Four output rectifiers lose 5.5 W each. This part cools them in the air stream and also passes heat into the steel case wall. Datum (mm): on the board's top; x along the row and the airflow, from its middle; y from the rectifiers' lead row towards the wall; z up.
- Rectifiers: pads end at y=2.9; M3 x 12 screws at x=±9.5 and ±28.5, z=19.3, reach to y=8.8.
- Wall: inner face y=11.9. M3 x 5 screws come through it, flush outside and 4 deep inside, at x=±37, z=19.4 and x=±17, z=16.7.
- Lid: a skirt inside the wall reaches down to z=23.6. A screw's tip stands out to y=7.9 at z=28.4.
- Board: two 2 mm knurled pins with collars 3.5 mm high, at x=±40, y=5.15, carry this part, so that the leads don't. They enter it by 5.
- 20,000 a year.

Between pads and wall there are 9 mm, and the section fills them: a 4.5 mm plate for the rectifiers and a rib, 9 high, that lies on the wall. Over the 88 mm length the rib, with its edges rounded, has a flat of about 700 mm². The rectifiers' four threads and the wall's four screw holes, 4.4 wide, open into it and leave about 615 mm² of contact. It is extruded 6063-T6, sawn, drilled and tapped.

The rib stands at the height of the screws. The rectifiers' threads run right through it. The wall's screws enter blind threads from the other side, and the drill stops about 1.5 short of the rectifiers' face, so it doesn't break through under the pads.

Below the rib three fins, 4 long, use the air in the remaining gap. Above it the plate thins to 3, so its back lies at y = 5.9 and clears the lid screw's tip by 2. The rib ends at z = 22.8, 0.8 under the skirt.

Two holes of 2 mm, 6 deep, take the knurled pins in the plate's lower edge, which stands 3.5 above the board.

CAD program (CadQuery, mm):

```python
"""Wall sink."""

import math
import cadquery as cq

M3 = 3
M3_CORE = 2.5
BOARD_T = 1.6
BOARD_Z = 6
DEVICE_BACK = 2.4
DEVICE_SCREW_Z = 19.3
DEVICE_PITCH = 19
PAD_T = 0.5
WALL_SEATS = 4
SINK_BASE = 4.5
SINK_LIFT = 3.5
FIN_T = 1
WALL_SINK_L = 88
WALL_SINK_T = 9
PIN_SPAN = 80
PIN_D = 2
PIN_L = 5
WALL_SCREWS = [(-37, 27), (-17, 24.3), (17, 24.3), (37, 27)]  # along the wall sink from its middle, and height above the case's underside, which lies TOP below the board's top
TAP_DEPTH, DRILL_DEPTH, DRILL_ANGLE = 5.8, 6.7, 118
TOP = BOARD_Z + BOARD_T
SINK_FACE = DEVICE_BACK + PAD_T


def seats(count):
    """Where devices stand along a heat sink."""
    return [(i - (count - 1) / 2) * DEVICE_PITCH for i in range(count)]


PINS = [(side * PIN_SPAN / 2, SINK_FACE + SINK_BASE / 2) for side in (-1, 1)]


def rounded(corners, length):
    """A bar along x from (y, z, radius) corners."""
    bar = cq.Workplane("YZ").polyline([c[:2] for c in corners]).close().extrude(length / 2, both=True)
    for radius in sorted({c[2] for c in corners}):
        places = [c[:2] for c in corners if c[2] == radius]
        bar = (
            bar.edges("|X")
            .filter(lambda e: any(math.dist((e.Center().y, e.Center().z), p) < 1e-3 for p in places))
            .fillet(radius)
        )
    return bar


def blind_hole(d, depth):
    """A drilled hole down from the origin."""
    tip = d / 2 / math.tan(math.radians(DRILL_ANGLE / 2))
    return (
        cq.Workplane("XZ")
        .polyline([(0, 0), (d / 2, 0), (d / 2, -depth), (0, -depth - tip)])
        .close()
        .revolve(360, (0, 0), (0, 1))
    )


def blind_thread():
    return cq.Workplane("XY").circle(M3 / 2).extrude(-TAP_DEPTH).union(blind_hole(M3_CORE, DRILL_DEPTH))


def fins(root, tip, heights):
    """Corners of a row of fins, from the lowest up."""
    return [corner for z in heights for corner in
            ((root, z - FIN_T / 2, 0.8), (tip, z - FIN_T / 2, 0.4), (tip, z + FIN_T / 2, 0.4), (root, z + FIN_T / 2, 0.8))]


def wall_section():
    """A plate with three fins, and a rib that lies on the case's wall."""
    root, wall, rib_low, rib_high, top = SINK_FACE + SINK_BASE, SINK_FACE + WALL_SINK_T, 13.8, 22.8, 28
    low = fins(root, wall - 0.5, [SINK_LIFT + FIN_T / 2 + i * 3.4 for i in range(3)])
    return [(SINK_FACE, SINK_LIFT, 0.5), *low[1:], (root, rib_low, 0.8), (wall, rib_low, 0.5), (wall, rib_high, 0.5),
            (root - 1.5, rib_high, 0.8), (root - 1.5, top, 0.5), (SINK_FACE, top, 0.5)]


sink = rounded(wall_section(), WALL_SINK_L)

sink = (
    sink.copyWorkplane(cq.Workplane("XZ", origin=(0, SINK_FACE, 0)))
    .pushPoints([(x, DEVICE_SCREW_Z) for x in seats(WALL_SEATS)])
    .hole(M3)
)

thread = blind_thread().rotate((0, 0, 0), (1, 0, 0), -90)
for x, z in WALL_SCREWS:
    sink = sink.cut(thread.translate((x, SINK_FACE + WALL_SINK_T, z - TOP)))

pin_hole = blind_hole(PIN_D, PIN_L + 1).rotate((0, 0, 0), (1, 0, 0), 180)
for x, y in PINS:
    sink = sink.cut(pin_hole.translate((x, y, SINK_LIFT)))

result = sink
```
